Before a bundle of fine wires crosses a robot's wrist joint it must be tied down, so that only the free length beyond moves. The bundle is about 4 mm thick, is wrapped in 0.5 mm of rubber tape where the tie grips it, and runs parallel to a machined seat, 28 mm across, which has two M3 threads 12 mm apart on a line square to the bundle. It has to be held 18 mm from the line of those threads, with its centre 8.5 mm above the seat, by an ordinary cable tie up to 5 mm wide. A cover leaves 15 mm of height. The wires pull with 10 N at most, in any direction, and the space is closed and dry. We use 300 a year.

A strip of 1 mm galvanised steel is enough, laser-cut and bent to a step; the zinc serves as its finish.

The foot takes both M3 screws, so the tab cannot swing. It then rises 5 mm and runs on level to 25 mm, which lifts the bundle to its height and leaves space under the tongue to thread the tie.

At 18 mm two notches, each 5 mm wide and 5 deep, keep the tie from sliding. They leave a 12 mm neck in the 22 mm width. The weakest section is across the screw holes, where 15.2 mm of width remains. The bundle's centre is held 18 mm along from the middle of that section and 8 mm above it, so the worst pull has a lever of √(18² + 8²) = 19.7 mm: 10 N × 19.7 mm / (15.2 × 1² / 6) = 78 MPa, a little over half the steel's yield. The bends have a 1 mm inner radius, equal to the thickness.

The model, in FreeCAD:

```python
"""Tie tab."""

import math
import FreeCAD as App
import Part
from FreeCAD import Vector

CENTRE = (0, 0)
CLEAR = {3: 3.4, 4: 4.5, 5: 5.5, 6: 6.6, 8: 9}
BRACKET_W, BRACKET_PITCH = 22, 12
TAB_T, TAB_RISE, TAB_FOOT, TAB_L, TAB_TIE = 1, 5, 5, 25, 18
NOTCH_W, NOTCH_D = 5, 5


def polar(radius, angle, centre=CENTRE):
    return centre[0] + radius * math.cos(math.radians(angle)), centre[1] + radius * math.sin(math.radians(angle))


def tab_holes(spot, along=0):
    """The two holes of a tie tab, side by side along the first or second axis."""
    return [polar(BRACKET_PITCH / 2, 90 * along + turn, spot) for turn in (0, 180)]


def bend(centre, radius, start, end):
    """Start, middle and end of a quarter bend in the side profile."""
    return [polar(radius, angle, centre) for angle in (start, (start + end) / 2, end)]


t, x, z = TAB_T, TAB_FOOT, TAB_RISE
low, high = (x - t, 2 * t), (x + 2 * t, z - t)
side = [
    [(-x, 0)],
    bend(low, 2 * t, -90, 0),
    bend(high, t, 180, 90),
    [(TAB_L, z)],
    [(TAB_L, z + t)],
    bend(high, 2 * t, 90, 180),
    bend(low, t, 0, -90),
    [(-x, t)],
]
side = [[Vector(px, -BRACKET_W / 2, pz) for px, pz in points] for points in side]

edges = []
for points, following in zip(side, side[1:] + side[:1]):
    if len(points) == 3:
        edges.append(Part.Arc(*points).toShape())
    edges.append(Part.LineSegment(points[-1], following[0]).toShape())
tab = Part.Face(Part.Wire(edges)).extrude(Vector(0, BRACKET_W, 0))

for px, py in tab_holes(CENTRE, 1):
    tab = tab.cut(Part.makeCylinder(CLEAR[3] / 2, 3 * t, Vector(px, py, -t)))
for s in (1, -1):
    corner = Vector(TAB_TIE - NOTCH_W / 2, s * BRACKET_W / 2 - NOTCH_D, TAB_RISE - 2 * t)
    tab = tab.cut(Part.makeBox(NOTCH_W, 2 * NOTCH_D, 4 * t, corner))

result = tab
Part.show(result)
```
